Inside a 120 V heating cartridge, this part carries 2.08 m of bare 0.2 mm resistance wire in separate turns and stands between two supports whose faces are 83.0 mm apart, with the wire crossing each end face. Two parallel 0.9 mm pins run right through it, 1.3 mm either side of the cartridge's axis, and each end of the wire runs in beside one pin, its centre 0.55 mm from the pin's centre and on the same side for both. The surrounding tube ends up with an 8.6 mm bore, of which at least 0.9 mm all round the winding must stay free for insulating powder; swaging that tube has to press this part tight onto the pins, the wire may reach 400 °C, and 20,000 are needed a year.

Bare wire at 400 °C rules out plastics, and a part with the same section from end to end suits extrusion. Steatite is extruded with both bores, cut and fired soft, so that swaging can crush it onto the pins.

The diameter is 6.2 mm. With the wire on it that makes 6.6 mm, which leaves 1.0 mm for powder. The wire then makes 2,080/(π × 6.4) = 103.5 turns, and a pitch of 0.8 mm keeps 0.6 mm between them.

The length is 82.6 mm: the 83.0 mm space less one wire thickness at each end.

Each bore must take a pin and a wire side by side, 1.1 mm together, so it is 1.2 mm. The middle of that pair lies 0.1 mm off the pin's centre, and both bores are shifted by that much. The wall between them is 1.4 mm, and about 1.2 mm remains outside.

The model, in build123d:

```python
"""Core."""

from build123d import *

CORE_D, CORE_BORE = 6.2, 1.2
WIRE_D, TURNS, COIL_PITCH = 0.2, 103.5, 0.8  # 2.08 m of NiCr 80/20: 72 ohm, 200 W at 120 V
COIL_L = TURNS * COIL_PITCH
PIN_X = 1.3
d = CORE_D
bore = CORE_BORE
length = COIL_L - WIRE_D
aside = -WIRE_D / 2

with BuildPart() as piece:
    with BuildSketch():
        Circle(d / 2)
        with Locations((-PIN_X, aside), (PIN_X, aside)):
            Circle(bore / 2, mode=Mode.SUBTRACT)
    extrude(amount=length)

result = piece.part
```
